Wanted: the piston of a 200 µL air-displacement pipette. Heights count from the lower side of the groove that holds its fixed O-ring.

- It displaces 200 µL in a stroke of 15.92 mm, then moves 4 mm further to blow out the last drop.
- The O-ring, 3.8 × 1.5 mm, sits in a groove of Ø6.6 mm and 1.65 mm height. It must seal over the whole travel and survive the piston's insertion from above.
- Below, the piston dips into a chamber of Ø4.3 mm, which ends at −22.5 mm.
- A guide bush above the O-ring has a bore of Ø4.2 mm.
- A plastic cap, moulded round the piston's upper end, reaches from 32 to 43 mm. It pulls the piston back up against seal drag, estimated at 2 N once the grease is gone.
- Sample vapour reaches it, and it is autoclaved at 121 °C.
- Yearly need: 20,000.

The dose fixes the diameter: 200 µL over 15.92 mm needs 12.56 mm², which is Ø4 mm. That also squeezes the O-ring correctly, since the gap of (6.6 − 4) / 2 = 1.3 mm takes 13% off its 1.5 mm cord.

I chose 316 stainless steel for the vapour and the autoclave. The ends are turned, and the diameter is then ground centreless, because the seal runs on it and needs it round and smooth. A DLC coat keeps wear and friction down when the grease has gone.

At 43.5 mm long, the piston starts 2 mm below the groove, so its full diameter is in the seal even at rest. At the end of its travel it stops 0.6 mm short of the chamber's end. The lower end tapers by 0.4 mm a side over 1 mm, to open the O-ring without cutting it.

The top 9.5 mm sits in the cap. A groove there, 1.5 mm wide and 0.3 mm deep, fills with plastic and takes the pull.

CAD program (CadQuery, mm):

```python
"""Piston. A ground pin with a lead-in for the seal and a groove that keys its cap.

Heights here count from its lower end, which at rest lies 2 mm below the O-ring's groove.
"""

import cadquery as cq

PISTON_R = 2
KEY_W = 1.5
PISTON_L = 43.5
PISTON_LEAD = (0.4, 1)
PISTON_EDGE = 0.3
PISTON_KEY_Z, PISTON_KEY_R = 40, 1.7

groove = (
    cq.Workplane("XY", origin=(0, 0, PISTON_KEY_Z))
    .circle(PISTON_R + 1)
    .circle(PISTON_KEY_R)
    .extrude(KEY_W)
)

result = (
    cq.Workplane("XZ")
    .polyline(
        [
            (0, 0),
            (PISTON_R - PISTON_LEAD[0], 0),
            (PISTON_R, PISTON_LEAD[1]),
            (PISTON_R, PISTON_L - PISTON_EDGE),
            (PISTON_R - PISTON_EDGE, PISTON_L),
            (0, PISTON_L),
        ]
    )
    .close()
    .revolve(360, (0, 0, 0), (0, 1, 0))
    .cut(groove)
)
```
